A shelf stands out from an upright plate, both of 12 mm aluminium, and carries 30 kg with its centre 206 mm out. Its edge screws alone are a weak hinge. Two stiffeners under it, one near each side, shall take the moment: about 30 N m each.

Measure from the corner where the shelf's underside meets the upright. The upright has holes for M6 screws 16 and 66 mm below the corner and ends 86 mm below it. The shelf has holes 50 and 105 mm out. All are counterbored from the far side, which leaves 5.5 mm under each screw head.

The bracket tilts through 110° and points instruments, so the angle between shelf and plate must be a true 90°. It works outdoors. Quantity: 240 a year.

I fill the corner with a flat plate, 120 mm out and 80 mm down. With 80 mm of depth, 30 N m presses its heel on the upright with only 30/0.08 = 375 N.

The screws enter its edges, and that sets the thickness: 12 mm leaves 3 mm on each side of an M6 thread. Threads 16.5 mm deep take the 14.5 mm that an M6 × 20 has left.

The long edge is cut back on a slope, but not to a point. The outer end stays 20 mm high and the heel 22 mm wide, so that metal remains round the ends of the drilled holes, about 19 mm deep. Both outer corners of the slope have 4 mm radii.

The piece sets the right angle. After laser cutting from 6061, the outline is milled in one set-up, so the two seating edges are square to each other. A folded sheet gusset would be lighter, but its angle is only as good as the brake. Anodising finishes it.

The model, in OpenSCAD:

```openscad
// Gusset. Drawn flat from the corner: x runs out along the shelf, and y down the upright.

$fn = 96;
eps = 0.01;

PITCH = 1;  // M6
PLATE_T = 12;
GUSSET_DOWN = [16, 66];
GUSSET_OUT = [50, 105];
GUSSET_SIZE = [120, 80];
GUSSET_ENDS = [20, 22];
CORNER_R = 4;

out = GUSSET_SIZE[0];
down = GUSSET_SIZE[1];
tip = GUSSET_ENDS[0];
heel = GUSSET_ENDS[1];

// The two corners of the sloping edge are rounded; the others stay sharp.
module outline(r) {
    intersection() {
        square(GUSSET_SIZE);
        offset(r = r) offset(delta = -r)
            polygon([
                [-2 * r, -2 * r], [out, -2 * r], [out, tip],
                [heel, down], [-2 * r, down]
            ]);
    }
}

// A tapped or reamed hole, and the rest of the drilled hole under it.
module blind(d, depth, drill, deeper) {
    rotate_extrude()
        polygon([
            [0, eps],
            [d / 2, eps],
            [d / 2, -depth],
            [drill / 2, -depth],
            [drill / 2, -(depth + deeper)],
            [0, -(depth + deeper + 0.18 * drill)]
        ]);
}

module tapped(d, depth) {
    blind(d, depth, d - PITCH, 1.6 * PITCH);
}

difference() {
    linear_extrude(height = PLATE_T, center = true)
        outline(CORNER_R);

    for (y = GUSSET_DOWN)
        translate([0, y, 0]) rotate([0, -90, 0]) tapped(6, 16.5);

    for (x = GUSSET_OUT)
        translate([x, 0, 0]) rotate([90, 0, 0]) tapped(6, 16.5);
}
```
